Coolant drains from the machine's chip trough into a wheeled tank below, and small chips come with it. Design the sieve that keeps the coarser ones from the pump's side of the tank.

Datum: the middle of the tank's width, the inner face of its front end, and its rim.

- The tank is 740 mm wide outside, with 3 mm steel side walls. The sieve hangs from their top edges.
- The trough's drain slots, each 40 x 5 mm, lie in a row 55 mm behind the front face, from 320 mm left to 320 mm right of the middle.
- The trough's underside is 19 mm above the rim. The tank rolls out rearward beneath it with the sieve in place.
- When full, the coolant stands about 45 mm below the rim.
- The tank's lid begins 1310 mm behind the front face.

Flow is 40 l/min of water-based coolant. Chips are cleared by hand from above. We build 120 a year.

A shallow channel across the tank does this with one sheet and four bends. Its two flanges lie on the side walls' top edges and stand only 2 mm above the rim, so 17 mm remains under the trough when the tank rolls out.

The floor's underside hangs 40 mm below the rim, about 5 mm above the full coolant level, so the sieve drains freely. Inside, the channel is 692 mm wide and reaches 26 mm past the row of drain slots at each end. It is 220 mm long from front to back, and the tank's front end closes it there.

Thirty slots of 3 x 180 mm catch pieces that pass the 5 mm drain slots but are thicker than 3 mm; finer chips go through. Their area is 30 x 3 x 180 = 16,200 mm², so 40 l/min passes at only 0.04 m/s.

The rear end is open. If the slots clog, coolant runs out there and takes chips with it, so the sieve must be emptied before that.

It is 2 mm DC01, laser cut and bent, which needs no press tool for 120 a year. It is welded to the tank and powder coated against the coolant.

The part in FreeCAD (millimetres):

```python
"""Strainer. The brief's datum lies at x = -1030, y = 110, z = 235; y runs rearward and z up."""

import math
import FreeCAD as App
import Part
from FreeCAD import Vector

SHEET = 2
TANK_X = (-1400, -660)
TANK_Y = (110, 2100)
TANK_Z = (70, 235)


def outline(points):
    """A face within the square corners (x, z, r) at the front of the tank, rounded where r is not 0."""
    corners, turns = [Vector(x, TANK_Y[0], z) for x, z, r in points], []
    for k, corner in enumerate(corners):
        r = points[k][2]
        a = (corners[k - 1] - corner).normalize()
        b = (corners[(k + 1) % len(corners)] - corner).normalize()
        turns.append([corner + a * r, corner + (a + b) * (r - r / math.sqrt(2)), corner + b * r] if r else [corner])
    edges = []
    for turn, after in zip(turns, [*turns[1:], turns[0]]):
        if len(turn) == 3:
            edges.append(Part.Arc(*turn).toShape())
        edges.append(Part.LineSegment(turn[-1], after[0]).toShape())
    return Part.Face(Part.Wire(edges))


(left, right), top = TANK_X, TANK_Z[1]

# Bent sheet; an inside radius is one thickness
t = SHEET
near = [
    (left, top, 0),
    (left + 22, top, t),
    (left + 22, top - 40, 2 * t),
    (right - 22, top - 40, 2 * t),
    (right - 22, top, t),
    (right, top, 0),
]
far = [
    (left, top + t, 0),
    (left + 22 + t, top + t, 2 * t),
    (left + 22 + t, top - 40 + t, t),
    (right - 22 - t, top - 40 + t, t),
    (right - 22 - t, top + t, 2 * t),
    (right, top + t, 0),
]
sieve = outline(near + far[::-1]).extrude(Vector(0, 220, 0))

slots = [Part.makeBox(3, 180, 10, Vector(x, TANK_Y[0] + 20, top - 40)) for x in range(left + 50, right - 50, 22)]
sieve = sieve.cut(Part.makeCompound(slots))

result = sieve
Part.show(result)
```
